- Holder for a round glass mirror at the end of an inspection tool.
- Datum: the centre of the holder's back, outer face.
- Glass: 50.8 mm across, 2 mm thick, edges ground by 0.2 mm. It lies on a soft adhesive bed, 48 mm across and 0.5 mm thick, and must touch no metal.
- A stainless stem is welded to the back. Its flat face, 2.2 mm wide, runs inward from the edge to 6.25 mm short of the datum.
- Laid face down on a bench, the glass must stay clear.
- The whole head has to pass through a 60 mm opening.
- Load: a 10 N push at the middle of the glass.
- Oil and damp; wiped with rags. 200,000 a year.

The stem is stainless and welded, so the cup is stainless 304 too, in 0.5 mm strip. A shallow cup can be blanked, drawn in one stroke and trimmed, then tumbled and polished.

The bore is 51.5 mm, which leaves 0.35 mm all round the glass. Outside, the cup is 52.5 mm, well inside the 60 mm opening. It is 3.5 mm high and so 3 mm deep. Glass and bed take 2.5 mm, so the rim stands 0.5 mm proud and meets the bench first.

The inside corner radius is 1 mm, two thicknesses, which suits drawing. It leaves 49.5 mm of flat floor for the 48 mm bed, and the glass's ground edge clears the curve by almost 0.3 mm. The rim stays straight, because the bed alone holds the glass.

The model, in FreeCAD:

```python
"""Cup."""

import FreeCAD as App
import Part
from FreeCAD import Vector

CUP_D, CUP_T = 52.5, 0.5
CUP_H, CUP_R = 3.5, 1  # outside height and inside corner


def rounded_disc(radius, bottom, corner):
    disc = Part.makeCylinder(radius, CUP_H - bottom, Vector(0, 0, bottom))
    edges = [e for e in disc.Edges if abs(e.CenterOfMass.z - bottom) < 1e-4]
    return disc.makeFillet(corner, edges)


outside = rounded_disc(CUP_D / 2, 0, CUP_R + CUP_T)
inside = rounded_disc(CUP_D / 2 - CUP_T, CUP_T, CUP_R)
cup = outside.cut(inside)

result = cup
Part.show(result)
```
